Seed is poured through the roof of a field robot into a hopper that ends 61 mm below the roof's top surface. Bridge that gap without letting seed spill.

Datum is the centre of the roof's opening, at the top surface. The roof is a 3 mm acrylic sheet, screwed down last; its opening is 144.4 × 154.4 mm with 14.2 mm corners. Along the 154.4, the roof's nearest screws lie 160 mm to one side of the datum and 417 mm to the other. The clear way inside must be 140 × 150, to take the lid's rim, and nothing may stand above the roof. The hopper's rim is 240 × 180 outside, the long way running with the opening's 144.4, and its centre lies 38 mm to one side of the datum. The hopper is clear printed PETG, open over its whole top.

The hopper, with 2 mm walls, only stands in a socket below, 13 mm deep and with 3.8 mm walls, so your piece also has to keep it down and upright: allow 60 N upward on rough ground. We build two a year.

It has three jobs: guide the seed, close the rest of the hopper's top, and hold the hopper down and upright. One print in clear PETG does all but hold it down, and it can be bonded to a hopper of the same plastic.

A 2 mm plate, 240 × 180, covers the hopper's rim. From it rises a chute with 2 mm walls, 140 × 150 inside, set 38 mm off the plate's centre. It ends flush with the roof's top. Outside it measures 144 × 154, so the roof's opening steadies it with 0.2 mm of play all round.

Just under the roof a shoulder stands out 3 mm round the chute. The sheet bears on it once screwed down, but is too limp to keep the hopper down. Its screws are 577 mm apart there, and the 400 mm of its width beside the opening has I = 400 × 3³ / 12 = 900 mm⁴. At 3000 N/mm², 60 N bows it up by 60 × 160² × 417² / (3 × 3000 × 900 × 577) = 57 mm, and by 11 mm even with clamped ends. The socket is 13 mm deep: the first lifts the hopper right out of it, the second nearly so.

So the hopper must also be pinned in its socket before the machine is used. That is asked of the designers of those two pieces: two 4.2 × 9.5 tapping screws through the socket's long wall on the opening's side, where a screwdriver reaches, and the hopper's wall behind it. They sit between the socket's ribs, 40 mm to each side of the wall's middle and 6.5 mm above the socket's seat, in 3.3 mm holes drilled through both walls together. Each takes 30 N, which is 30 / (4.2 × 2) = 3.6 N/mm² on the hopper's wall, and slight. The roof then only steadies the top, and the neck itself needs no holes.

The shoulder widens over 4.5 mm of height, so it prints without support when the piece is built up from its plate.

The model, in FreeCAD:

```python
"""Filling neck, built up from its plate along +z. The centre of the roof's opening, at the roof's top, lies at x = -19, y = 0, z = 773."""

import FreeCAD as App
import Part
from FreeCAD import Vector

BAR = 20
HALF = 10
SHEET = 3  # decks, shelves and acrylic
CROSS_L = 500
BASE_Z = 240
ROOF_Z = BASE_Z + CROSS_L + BAR
ROOF_TOP = ROOF_Z + HALF + SHEET
METERS = {"front": (79, -120), "rear": (-146, 200)}
HOPPER_Y = 87
FILL_W, FILL_L, FILL_R, FILL_XS = 140, 150, 12, {"front": 20, "rear": -165}
SEED_RIM = 3
WALL = 2

left, right, rim = -98, 136, 712
x = FILL_XS["rear"] - METERS["rear"][0]


def section(z, over):
    dx, dy = FILL_W / 2 - FILL_R, FILL_L / 2 - FILL_R
    corners = [(dx, dy, 0), (-dx, dy, 90), (-dx, -dy, 180), (dx, -dy, 270)]
    arcs = [
        Part.makeCircle(FILL_R + over, Vector(x + cx, cy, z), Vector(0, 0, 1), start, start + 90)
        for cx, cy, start in corners
    ]
    edges = []
    for arc, following in zip(arcs, arcs[1:] + arcs[:1]):
        edges += [arc, Part.makeLine(arc.Vertexes[-1].Point, following.Vertexes[0].Point)]
    return Part.Wire(edges)


def prism(over):
    return Part.Face(section(rim, over)).extrude(Vector(0, 0, ROOF_TOP - rim))


half_y = HOPPER_Y + SEED_RIM
plate = Part.makeBox(right - left + 2 * SEED_RIM, 2 * half_y, WALL, Vector(left - SEED_RIM, -half_y, rim))
shoulder = Part.makeLoft(
    [section(ROOF_TOP - SHEET - down, WALL + over) for down, over in ((8, -1), (2, 3), (0, 3))], True, True
)  # a shoulder under the roof
neck = plate.fuse(prism(WALL)).removeSplitter()
neck = neck.fuse(shoulder).removeSplitter()
neck = neck.cut(prism(0)).removeSplitter()

result = neck
Part.show(result)
```
